In this fan motor a ring magnet turns round the coils, and its field needs a return path on the outside. The part that provides it also holds the magnet.

- Magnet: 29.9 mm outside, 14 mm long, four poles, glued in. It starts 6.3 mm from the closed end's outer face.
- A plastic hub, 34.4 mm across and tapering to 33.6 mm at the part's rim, is moulded round the part and needs 0.9 mm of skin. Overall length at most 22 mm.
- The hub's centre column, 9 mm thick, passes through the closed end.
- Torque of 13 mNm must pass to the hub by shape, not adhesion.
- Cooling air leaves through four 5.5 mm mouths in the hub, at 9.5 mm radius and 90° spacing.
- 15,000 rpm, 40 °C, some humidity.
- 200,000 a year.

The return path calls for magnetic steel, which rules out aluminium. DC01 sheet, 0.8 mm thick, draws well, and zinc plating protects it.

The cup is 31.6 mm across, so its 30 mm bore leaves 0.05 mm all round for the magnet's glue. It is 21.1 mm long and covers the magnet with 0.8 mm to spare at the rim. At 15,000 rpm its own hoop stress is small: 7850 × (0.0158 × 1571)² ≈ 4.8 MPa.

It is drawn in two steps. The inner bottom radius is 1.6 mm, two thicknesses, so the sheet doesn't tear. The holes are pierced after drawing, which keeps them round.

The 9 mm centre hole passes the hub's column. Four 2.6 mm holes let plastic flow through and lock the torque. Between them, four 4.5 mm vents line up with the hub's mouths.

CAD program (CadQuery, mm):

```python
"""Rotor cup."""

import cadquery as cq

HUB_R, HUB_WALL = 17.2, 1.4
NOSE_Z = 1
RIM_Z = 23.5
CUP_R, CUP_T, CUP_BEND, CUP_HOLE = HUB_R - HUB_WALL, 0.8, 1.6, 9
CUP_Z = NOSE_Z + HUB_WALL
LOCKS = 4
LOCK_R = 9.5
LOCK_D = 2.6
VENT_D = 4.5


cup = (
    cq.Workplane("XY")
    .circle(CUP_R)
    .extrude(RIM_Z - CUP_Z)
    .faces("<Z")
    .edges()
    .fillet(CUP_BEND + CUP_T)
    .faces(">Z")
    .shell(-CUP_T)
)

result = (
    cup.faces("<Z")
    .workplane(origin=(0, 0, 0))
    .hole(CUP_HOLE)
    .polarArray(LOCK_R, 0, 360, LOCKS)
    .hole(LOCK_D)
    .polarArray(LOCK_R, 180 / LOCKS, 360, LOCKS)
    .hole(VENT_D)
)
```
